An ink reservoir, 58 x 56 mm outside with a room of 48 x 46 mm and 16 mm corners, needs a cover that presses on its gasket and is held by M4 screws at 48 x 46 mm. From the reservoir's centre, an upturned bottle screws in 7 mm ahead by its M22 x 1.5 neck, 16 mm long, with an O-ring of 22 x 1.5 mm under its collar; the cover also takes a float switch (M8, float 16 mm across) and an M5 air fitting. Oil-based ink stands 10 mm below the cover, the head tilts 10 degrees to either side about its lengthwise centreline, and priming raises the pressure to 0.2 bar. The yearly number is 200.

The lid has to hold three threads and stay flat on a gasket, so I mill it from 6 mm of aluminium 6061. At 0.2 bar the ink room lifts it with only about 40 N. The thickness is there for the threads: the bottle gets three turns of M22 below the ring's groove.

That groove is 26.4 mm across and 1.15 mm deep in the top face. The bottle's collar closes it and squeezes the 1.5 mm ring by 0.35 mm.

The air port lies on the centreline, 19 mm behind the middle, because the ink's height changes least there when the head tilts. The float switch goes 12 mm back and 12 mm to the side. Its float then clears the bottle's neck by 3.5 mm and the room's rounded corner by 1.6 mm, so there is little freedom to move it. Outline and corner holes follow the reservoir.

The model, in CadQuery:

```python
"""Reservoir lid."""

import cadquery as cq

CLEAR = {3: 3.4, 4: 4.5, 5: 5.5, 6: 6.6, 8: 9}  # clearance holes, ISO 273
BOTTLE_X = 69
BOTTLE_NECK = 22
NECK_GROOVE = 26.4
NECK_GROOVE_DEPTH = 1.15
TANK_X = 62
TANK_L = 58
TANK_W = 56
TANK_R = 5
TANK_PITCH = (48, 46)
LID_T = 6
BOTTLE_AT = (BOTTLE_X - TANK_X, 0)
FLOAT_AT = (-12, 12)
VENT_BARB_AT = (-19, 0)

result = (
    cq.Workplane("XY")
    .box(TANK_L, TANK_W, LID_T, centered=(True, True, False))
    .edges("|Z")
    .fillet(TANK_R)
    .copyWorkplane(cq.Workplane("XY", origin=(0, 0, LID_T)))
    .rarray(*TANK_PITCH, 2, 2)
    .hole(CLEAR[4])
    .pushPoints([BOTTLE_AT])
    .cboreHole(BOTTLE_NECK, NECK_GROOVE, NECK_GROOVE_DEPTH)
    .pushPoints([FLOAT_AT])
    .hole(8)
    .pushPoints([VENT_BARB_AT])
    .hole(5)
)
```
